The plastic grip of a winch crank must spin freely on a fixed axle. Design that axle. Datum is the face of the crank arm under the grip.

The arm is 5 mm thick there, with a 10.2 mm hole, and a standard M10 nut 8.4 mm high goes behind it. The grip is 101 mm long. Its bore is 13.4 mm for the first 5 mm, then opens to between 15 and 17 mm. At 93 mm from its lower end there is a step to a recess 19.5 mm across, open at the top. The grip should have about 1 mm of end play, and nothing may stick out of its top.

The hand loads it sideways with 250 N, 51 mm above the datum. The nut is tightened after the grip is on, so the axle must be held from the grip's open end. Rain and salt; 50,000 a year.

It is a shoulder bolt, so it is made like one: headed from 23MnB4 wire with the tail extruded and the thread rolled, then hardened to class 8.8 and zinc plated.

The 13 mm shank runs in the grip's 13.4 mm bore and ends in a shoulder on the arm, so the nut clamps the arm and never the grip. The shank is 94 mm long. With the grip's step at 93 mm, that leaves 1 mm of end play.

The 19 mm head turns inside the 19.5 mm recess and is the grip's second bearing. It is 6 mm high, so its top lies below the grip's end. An 8 mm hexagon socket, 4 mm deep, takes the key while the nut is tightened.

The M10 tail is 15.5 mm long and passes 2 mm beyond the nut. The weakest section is the thread's root at the shoulder: 250 × 51 / 53 mm³ = 240 MPa, well under the 640 MPa yield of class 8.8.

The part in CadQuery (millimetres):

```python
"""Grip spindle. Its shoulder on z = 0."""

import math

import cadquery as cq

THREAD_D = 10
GRIP_SEAT = 93
SPINDLE_D, SPINDLE_HEAD, SPINDLE_HEAD_H, SPINDLE_THREAD, SOCKET_AF, SOCKET_H = 13, 19, 6, 15.5, 8, 4
SPINDLE_L = GRIP_SEAT + 1


def turned(*points):
    """A profile of (radius, z) points turned about z."""
    return cq.Workplane("XZ").polyline(points).close().revolve(360, (0, 0, 0), (0, 1, 0))


thread, shank, head, top = THREAD_D / 2, SPINDLE_D / 2, SPINDLE_HEAD / 2, SPINDLE_L + SPINDLE_HEAD_H
spindle = turned((0, -SPINDLE_THREAD), (thread - 1, -SPINDLE_THREAD), (thread, 1 - SPINDLE_THREAD), (thread, 0), (shank, 0),
                 (shank, SPINDLE_L), (head, SPINDLE_L), (head, top - 0.5), (head - 0.5, top), (0, top))
socket = (
    cq.Workplane("XY", origin=(0, 0, top))
    .polygon(6, SOCKET_AF / math.cos(math.pi / 6))
    .extrude(-SOCKET_H)
)

result = spindle.cut(socket)
```
